A camera head tilts between two arms. A motor carries one side; this part carries the other and must come out sideways so that the head can be removed.

Take the floor of the round recess in the arm's outer face as zero, positive outward.
- The recess is 26 mm across and 1.5 mm deep. An 8 mm bore runs inward from it through the arm.
- Pilot holes for 2.2 mm screws lie 9 mm either side of the axis.
- The head holds a 686 ball bearing, 6 x 13 x 5 mm, whose outer face is at -10.5 mm. Its inner ring is 8.2 mm across.

The head weighs 0.5 kg; at 2 g half of it, 5 N, rests here. The bore should be shut against rain. We need 40 a year.

Bearing journal, spacer and cover share one axis, so I turn them as one piece from 6061-T6 and anodise it. At 5 N strength does not matter; fit does.

The journal is 5.98 mm across, a sliding fit in the 6 mm bearing, and 5.5 mm long with a tapered tip to find the bore. Behind it a 7.8 mm shank starts at -10.5 mm. Its shoulder meets the inner ring, which is 8.2 mm across, and stays off the outer one. The shank has 0.1 mm all round in the arm's bore, so the pin can settle in line with the motor before its screws are tightened.

The cap is 25.8 mm across and 2 mm thick. It closes the recess and stands 0.5 mm proud, with a chamfered edge. Two 2.4 mm holes, 9 mm from the axis, take the screws.

The part in CadQuery (millimetres):

```python
"""Tilt pin. The idle side's journal, in one with its cap; z points outward. Two screws hold it"""

import cadquery as cq

HEAD = (90, 76)
FORK_X = (47, 56)
HUB_RECESS = 26
HUB_CAP_D = HUB_RECESS - 0.2
HUB_CAP_T = 2
TILT_PIN_BOLT = 9
CLEAR = {2: 2.4, 2.5: 2.9, 3: 3.4, 4: 4.5, 5: 5.5}
SIDES = (-1, 1)

HUB_CAP = [(HUB_CAP_D / 2, 0), (HUB_CAP_D / 2, HUB_CAP_T - 0.5), (HUB_CAP_D / 2 - 0.5, HUB_CAP_T), (0, HUB_CAP_T)]
TILT_SEAT = HEAD[0] / 2 - FORK_X[1] + 0.5
TILT_PIN = [(0, TILT_SEAT - 5.5), (2.6, TILT_SEAT - 5.5), (2.99, TILT_SEAT - 5.1), (2.99, TILT_SEAT), (3.9, TILT_SEAT), (3.9, 0), *HUB_CAP]

part = cq.Workplane("XZ").polyline(TILT_PIN).close().revolve(360, (0, 0, 0), (0, 1, 0))

result = (
    part.copyWorkplane(cq.Workplane("XY"))
    .pushPoints([(end * TILT_PIN_BOLT, 0) for end in SIDES])
    .circle(CLEAR[2] / 2)
    .cutBlind(HUB_CAP_T)
)
```
